A robot drags a wiping pad behind its wheels. This piece holds the pad and must come off sideways, to the right, without tools, so that the pad can be washed.

Datum: the floor, and the middle of the pad.

1. Above it hangs a carrier plate, 2 mm thick, 440 mm long and 90.5 mm wide fore and aft, its underside 15.6 mm up. Front and rear edges are free.
2. Screw heads hang 2.8 mm below that plate. Springs and rods stand on it within 10 mm of its fore-and-aft middle.
3. At the right the plate ends in an upright tab, 30 mm wide, its outer face at 226 mm, with a captive M4 thread 32 mm up.
4. The pad is 5 mm thick and 440 mm long, and lies between this piece and the floor. It clings to self-adhesive hook tape on this piece, and pulls off for washing.
5. It is pressed down with 22 N and must ride over 5 mm floor edges, forwards and backwards.
6. Constantly wet with disinfectant. 20 a year.

One folded sheet can be sledge, slide and latch together. I use 1.2 mm stainless 304, laser-cut and bent.

The sole is 40 mm wide and flat. From it a ramp rises at 20 degrees to front and rear, to about 14 mm above the floor. The ramps start 5 mm up, level with the top of a 5 mm edge, so the pad must be laid up them too. With 26 mm of it on each ramp, its sloping underside reaches 9 mm above the floor, and a 5 mm edge meets a slope in either direction.

Each ramp's edge is folded back over the carrier plate with an inside radius of 1.2 mm. That leaves a 2.4 mm slot for the 2 mm plate, and an 8 mm lip that hooks over it. The lips end 37 mm from the middle, clear of the springs. Both ends of the slots are open, so the shoe slides off to the right.

The sole's inner face is 6.2 mm up, 6.6 mm below the screw heads. At the right a 30 mm tab folds up against the plate's tab, with a 4.5 mm hole for a thumb screw.

CAD program (build123d, mm):

```python
"""Mop shoe. A sledge that carries the pad; with its thumb screw undone, it pulls out to the right."""

import math
from build123d import *

WALL_T = 1.2
MOP_L = 440
MOP_SOLE = 40  # flat width
MOP_RAMP = 20  # degrees, before and behind it
PAD_T = 5
SHOE_TOP = 19
SHOE_HEM = (1.2, 8)  # inside radius, lip
MOP_TAB = (30, 42, 32)  # at the right end: width, top, height of the thumb screw
CLEAR = {3: 3.4, 4: 4.5, 5: 5.5, 6: 6.6, 8: 9}
UP = (0, 0, 1)
HANGING = (Align.CENTER, Align.CENTER, Align.MAX)
CUT = Mode.SUBTRACT


def at(x, y, z, way=UP, x_dir=None):
    """A place whose z axis points along way."""
    return Location(Plane((x, y, z), x_dir=x_dir or ((0, 1, 0) if abs(way[0]) == 1 else (1, 0, 0)), z_dir=way))


def bore(d, depth, *places):
    """Holes into the open part, down each place's z axis."""
    with Locations(*places):
        Cylinder(d / 2, depth, align=HANGING, mode=CUT)


def folded(plane, path, t, r):
    """The section of a bent sheet: path runs along one face, and the metal lies on its left."""
    points = [Vector(*p) for p in path]
    ways = [(b - a).normalized() for a, b in zip(points, points[1:])]
    lefts = [Vector(-w.Y, w.X) for w in ways]
    other = [p + (a + b) * (t / (1 + a.dot(b))) for p, a, b in zip(points, [lefts[0], *lefts], [*lefts, lefts[-1]])]
    with BuildSketch(plane) as section:
        Polygon(*[(p.X, p.Y) for p in points + other[::-1]], align=None)
        for k in range(1, len(points) - 1):
            turns_left = ways[k - 1].cross(ways[k]).Z > 0
            fillet(section.vertices().sort_by_distance(other[k] if turns_left else points[k])[0], r)
            fillet(section.vertices().sort_by_distance(points[k] if turns_left else other[k])[0], r + t)
    return section.sketch


RAMP_SLOPE = math.tan(math.radians(MOP_RAMP))
SHOE_CORNER = MOP_SOLE / 2 + (SHOE_TOP - PAD_T) / RAMP_SLOPE  # where ramp and lip would meet
HEM_Y = SHOE_CORNER - (SHOE_HEM[0] + WALL_T) / math.tan(math.radians(MOP_RAMP / 2))
MOP_TAB_X = MOP_L / 2 + 6  # where the two tabs meet

(width, top, screw), (r, lip), outer = MOP_TAB, SHOE_HEM, MOP_TAB_X + WALL_T
half = [(MOP_SOLE / 2, PAD_T), (SHOE_CORNER, SHOE_TOP), (HEM_Y - lip, SHOE_TOP)]
with BuildPart() as shoe:
    extrude(folded(Plane.YZ, [*[(-y, z) for y, z in reversed(half)], *half], WALL_T, r), MOP_L / 2, both=True)
    extrude(folded(Plane.XZ, [(MOP_L / 2 - 5, PAD_T), (outer, PAD_T), (outer, top)], WALL_T, r), width / 2, both=True)
    bore(CLEAR[4], WALL_T, at(outer, 0, screw, (1, 0, 0)))

result = shoe.part
```
